Overload protection in a 32 A breaker pole rests on this part, which carries the current and must bend downward with its heat. It is joined to the front face of a copper bracket 5 mm wide; measured from that face and from the bracket's top edge, braids connect 25.8 mm forward, and a 1 mm cross wire lies 23.3 mm forward with its top 6.0 mm down, trips the pole when pushed down 0.9 mm, and must not be touched at rest. At 30 °C it must hold at 36.2 A and trip at 46.4 A within the hour, with a screw behind the bracket that can only lower the trip current; the whole pole may lose 3.7 W at 32 A, an upright wire passes 3.9 mm to one side of the centre line, a steel part begins 1.2 mm above the bracket, and 1.5 million are needed a year.

Current and movement both come from one strip, stamped from bimetal and bent to an L. Its short upright lies flat on the bracket for brazing, and ends 0.5 mm below the steel part above. The long leg reaches forward over the cross wire to the braids.

The section is 7 x 0.8 mm. With about 25.4 mm in the circuit, at 0.35 ohm mm²/m, it has 0.35 x 0.0254 / 5.6 = 1.6 mohm and loses 1.6 W at 32 A. Half the width would lose 3.3 W and leave too little for the rest of the pole. Much more width would meet the upright wire.

The side that expands more lies inside the bend, on top of the long leg, so heat bows it down. It starts 1.2 mm above the cross wire and must therefore bow 1.2 + 0.9 = 2.1 mm. I estimate 1.7 mm at 36.2 A and 3.1 mm at 46.4 A, still to be tested. Play makes it trip a little later, which the screw can correct.

The model, in CadQuery:

```python
"""Bimetal.

Forward is -x and up is +y. The bracket's front face is at x = -14.2, its top edge at y = 30.3 and its centre line at z = 0.
"""

import cadquery as cq

PLATE_T = 1.2
BEND_R = 1
BIMETAL_T = 0.8
BIMETAL_W = 7
BIMETAL_Y = 25.9
RISER = -13.6
BIMETAL_X = RISER - (PLATE_T + BIMETAL_T) / 2

inner = (BIMETAL_X - BIMETAL_T / 2, BIMETAL_Y + BIMETAL_T / 2)
outer = (BIMETAL_X + BIMETAL_T / 2, BIMETAL_Y - BIMETAL_T / 2)

result = (
    cq.Workplane("XY")
    .polyline([
        (-42, outer[1]),
        outer,
        (outer[0], 31),
        (inner[0], 31),
        inner,
        (-42, inner[1]),
    ])
    .close()
    .extrude(BIMETAL_W / 2, both=True)
    .edges(cq.selectors.NearestToPointSelector((*outer, 0)))
    .fillet(BEND_R + BIMETAL_T)
    .edges(cq.selectors.NearestToPointSelector((*inner, 0)))
    .fillet(BEND_R)
)
```
